Visitors and fitters want to see into a dispensing cell from behind, and its moving axes must be kept from them. Design the window.

The datum is the middle of the back, at deck height, seen from behind. The steel guard frame is 1100 mm wide and 635 mm high. It has M5 threads at x = -535, -280 and 535 mm, at heights of 15, 317.5 and 620 mm. Round each thread a flat ring, 10 mm in diameter, stands 1 mm proud of the frame. Your piece rests on these rings and must stay inside the frame's outline.

The hall goes from 10 to 35 °C. A dropped tool or a knock must not leave splinters. One person takes it off for service. Make 30 a year.

Splinters rule out glass and acrylic, so this is 5 mm polycarbonate. At 1092 x 627 mm it weighs about 4 kg, which one person handles. It stays 4 mm inside the frame on every side.

The material grows more than steel does, and that sets the holes. Over the 1070 mm between the outer screws, 25 K makes a difference of about 53 x 10⁻⁶ x 1070 x 25 = 1.4 mm. Holes of 7 mm on M5 screws give 1 mm each way at each end, so the sheet can move without cracking at its holes. A 9.5 mm button head still covers them.

The hole centres are 11 mm from the edge, which leaves 7.5 mm of sheet outside each hole. Outline and holes are routed from sheet in one setting, with 3 mm corner radii so that nobody is scratched. No tool has to be paid for at 30 a year.

The model, in CadQuery:

```python
"""Rear pane."""

import cadquery as cq

WIDTH = 1100
FRAME_TOP = 848
DECK_T = 12
DECK = FRAME_TOP + DECK_T
BAR = 30
GUARD_TOP = 1495
PANE_T = 5
PANE_HOLE = 7
PANE_EDGE = 11
GUARD_H = GUARD_TOP - DECK
GUARD_X, PARTITION_X = (WIDTH - BAR) / 2, 280
PANE_Z = (BAR / 2, GUARD_H / 2, GUARD_H - BAR / 2)

PANE_SCREWS = [(-x, z) for x in (-GUARD_X, PARTITION_X, GUARD_X) for z in PANE_Z]

result = (
    cq.Workplane("XY", origin=(0, GUARD_H / 2, 0))
    .box(2 * (GUARD_X + PANE_EDGE), GUARD_H - BAR + 2 * PANE_EDGE, PANE_T, centered=(True, True, False))
    .edges("|Z")
    .fillet(3)
    .faces(">Z")
    .workplane(origin=(0, 0, PANE_T))
    .pushPoints(PANE_SCREWS)
    .hole(PANE_HOLE)  # wide, so that the pane can grow
)
```
